Operators open this door to reach a robot's controller, and lift it off when the controller comes out.

Datum: the opening's lower corner on the hinge side, in the plane of the cabinet's front.

- Opening: 510.6 mm wide, 569 mm high. The door closes flush with the front.
- Two lift-off hinges: their upper halves, 20 mm high, go on the door and start 27 and 477 mm up. Their axis is 1.5 mm inside the opening and 4 mm in front; each leaf reaches 18 mm from the axis across the door's face.
- A magnetic catch of 60 N sits on the opposite jamb, its middle 283 mm up. Its face is 18 mm behind the front and reaches 13 mm into the opening.
- A bought bridge handle has M4 threads 120 mm apart.
- An M6 earth stud is welded to the door's back, 65 mm in from the datum and 137 mm up, and the eye of a check cord inside its top edge, 295 mm in. Wire and cord come off before the door is lifted off.
- It swings 120°, and must not rattle or bow when pulled.
- Dry hall; 300 a year.

A flat sheet would stop 16 mm short of the catch's face and flex under a push, so the door is a shallow tray: 1.9 mm DC01, cut by laser and folded back on all four sides. The folded rim also hides the cut edges from hands while the door is shut. Whoever lifts it off grips them, so they must be deburred.

Its depth of 18 mm comes from the catch. The steel rim on the free side lands on the magnet's face with the door flush, but only with its 1.9 mm edge, on a face 13 mm wide. That edge alone gives a small part of the 60 N, and the door could rattle or fall open. So it has a strike: a mild steel bar 12 x 5 mm, 44 mm long, welded inside the rim level with the catch, its 12 mm face flush with the rim's edge. The magnet then meets steel over 10.5 of its 13 mm. The welds are at the bar's two ends, where a torch can reach and no bead holds the magnet off.

Outside it measures 505.6 x 564 mm, which leaves a 2.5 mm gap all round for paint and for a welded frame's errors. The rims stop 4.5 mm short of each corner, so the four bends don't collide in the press brake.

Two 4.5 mm holes hold the handle 41 mm from the free edge, level with the catch. The pull then acts almost straight on the magnet and twists the sheet little. Mild steel takes the hinge leaves by welding.

CAD program (OpenSCAD, mm):

```openscad
// Door. x = 0 is its outer face, y = 0 its middle, with the hinges toward -y, and z = 0 the floor. The brief's datum lies at y = -255.29, z = 263.

$fn = 96;
eps = 0.01;

CLEAR_4 = 4.5;  // clearance hole for M4
CAB_Y = 277;
SHEET = 2.66;
THIN = 1.9;
THIN_R = 2;
CAB_IN = CAB_Y - SHEET;
SILL_Z = 263;
LINTEL_Z = 832;
JAMB_W = 19.05;
DOOR_GAP = 2.5;
DOOR_FLANGE = 18;
DOOR_Y = CAB_IN - JAMB_W - DOOR_GAP;
HANDLE_Y = 212;
HANDLE_Z = 546;
HANDLE_SPAN = 120;
// a mild steel bar that meets the catch's magnet
STRIKE_W = 12;
STRIKE_T = 5;
STRIKE_L = 44;

z0 = SILL_Z + DOOR_GAP;
z1 = LINTEL_Z - DOOR_GAP;
edge = THIN + THIN_R + 0.6;

function arc(x, y, r, from, to) =
    let (n = $fn / 4)
    [for (i = [0:n]) let (a = from + (to - from) * i / n) [x + r * cos(a), y + r * sin(a)]];

// The section of a folded sheet: its outer face lies on x = 0, with a flange at each end.
module strip(low, high) {
    bend = THIN + THIN_R;
    polygon(concat(
        [[-DOOR_FLANGE, low]],
        arc(-bend, low + bend, bend, -90, 0),
        arc(-bend, high - bend, bend, 0, 90),
        [[-DOOR_FLANGE, high], [-DOOR_FLANGE, high - THIN]],
        arc(-bend, high - bend, THIN_R, 90, 0),
        arc(-bend, low + bend, THIN_R, 0, -90),
        [[-DOOR_FLANGE, low + THIN]]
    ));
}

module along_y(y0, y1) {
    translate([0, y1, 0])
        rotate([90, 0, 0])
            linear_extrude(y1 - y0)
                children();
}

module along_z(z0, z1) {
    translate([0, 0, z0])
        linear_extrude(z1 - z0)
            children();
}

module door() {
    difference() {
        union() {
            along_z(z0 + edge, z1 - edge) strip(-DOOR_Y, DOOR_Y);
            along_y(edge - DOOR_Y, DOOR_Y - edge) strip(z0, z1);
            // the strike, welded at its ends to the inside of the free side's rim, flush with the rim's edge and level with the catch
            translate([-DOOR_FLANGE, DOOR_Y - THIN - STRIKE_W, HANDLE_Z - STRIKE_L / 2])
                cube([STRIKE_T, STRIKE_W + eps, STRIKE_L]);
        }
        for (side = [-1, 1])
            translate([-THIN - eps, HANDLE_Y, HANDLE_Z + side * HANDLE_SPAN / 2])
                rotate([0, 90, 0])
                    cylinder(d = CLEAR_4, h = THIN + 2 * eps);
    }
}

door();
```
